A lamp box with mains inside needs a cover over its top and both sides, removable for service, that lets cooling air in only at the right front. The datum is the table under the middle of the box's front, y back and z up. The frame inside is 131.4 mm wide, runs from y 2 to 262 and from z 8 to 153.8, with its upper corners rounded to 5 mm, and has M3 threads on both sides at z 18, y 30 and 184, and M4 threads on top at y 46 and 218 for a handle that lifts 35 N. An M4 earth stud goes on the right side at (205,62), and the air must pass the lamp before it goes through the slots of a bulkhead at y 86 to the supply and the fan. The whole may be 160 mm wide and 165 high at the cover; 20 a year.

A U of sheet covers three sides with two bends and no joints. I use steel DC01 of 1.21 mm, cut by laser and painted. The handle's screws pass through it into the frame, so the cover doesn't carry the box alone and can be thin.

It is 134 mm wide, which leaves 0.1 mm on each side of the frame. The legs give a little as it slides on. At 264 mm long it stands 2 mm past both panels and hides their edges. The bends have a 5 mm inside radius, each made in two halves so that the long legs clear the punch.

Seven upright slots of 70 x 4 mm in the right side, all ahead of the bulkhead, give about 1,900 mm² for air. At 4 mm wide they keep fingers out.

The side holes are 4 mm for M3 screws, because two bent pieces must line up there. The earth stud's place stays free of paint.

The part in CadQuery (millimetres):

```python
"""Box cover."""

import cadquery as cq

CLEARANCE = {2: 2.4, 3: 3.4, 4: 4.5, 8: 9}
BOX_W = 134
BOX_D = 264
BOX_H = 147
FOOT_HEIGHT = 8
COVER_T = 1.21
COVER_BEND = 5
COVER_R = 2
LOOSE_HOLE = 4  # for M3 through two bent pieces
COVER_SCREW_Y, COVER_SCREW_Z = (30, 184), 18
VENT_W = 4
SIDE_VENTS = range(21, 70, 8)
SIDE_VENT_L = 70
SIDE_VENT_Z = 90
COVER_EARTH_Y, COVER_EARTH_Z = 205, 62
HANDLE_PITCH = 172
SIDES = (-1, 1)

HANDLE_Y = [(BOX_D + side * HANDLE_PITCH) / 2 for side in SIDES]


def bent_block(width, height, radius):
    """A block as deep as the box, standing at foot height, its two long top edges rounded."""
    return (
        cq.Workplane("XY", origin=(0, 0, FOOT_HEIGHT))
        .box(width, BOX_D, height, centered=(True, False, False))
        .edges("|Y and >Z")
        .fillet(radius)
    )


cover = (
    bent_block(BOX_W, BOX_H, COVER_BEND + COVER_T)
    .cut(bent_block(BOX_W - 2 * COVER_T, BOX_H - COVER_T, COVER_BEND))
    .edges("|X and <Z")
    .fillet(COVER_R)
)

handle_holes = (
    cq.Workplane("XY", origin=(0, 0, FOOT_HEIGHT + BOX_H))
    .pushPoints([(0, y) for y in HANDLE_Y])
    .circle(CLEARANCE[4] / 2)
    .extrude(-COVER_T)
)
screw_holes = (
    cq.Workplane("YZ")
    .pushPoints([(y, COVER_SCREW_Z) for y in COVER_SCREW_Y])
    .circle(LOOSE_HOLE / 2)
    .extrude(BOX_W / 2, both=True)
)
right = cq.Workplane("YZ", origin=(BOX_W / 2, 0, 0))
earth_hole = right.center(COVER_EARTH_Y, COVER_EARTH_Z).circle(4 / 2).extrude(-COVER_T)  # earth stud
vents = (  # air inlet on the right
    cq.Workplane("YZ", origin=(BOX_W / 2, 0, 0))
    .pushPoints([(y, SIDE_VENT_Z) for y in SIDE_VENTS])
    .slot2D(SIDE_VENT_L, VENT_W, 90)
    .extrude(-COVER_T)
)

result = cover.cut(handle_holes).cut(screw_holes).cut(earth_hole).cut(vents)
```
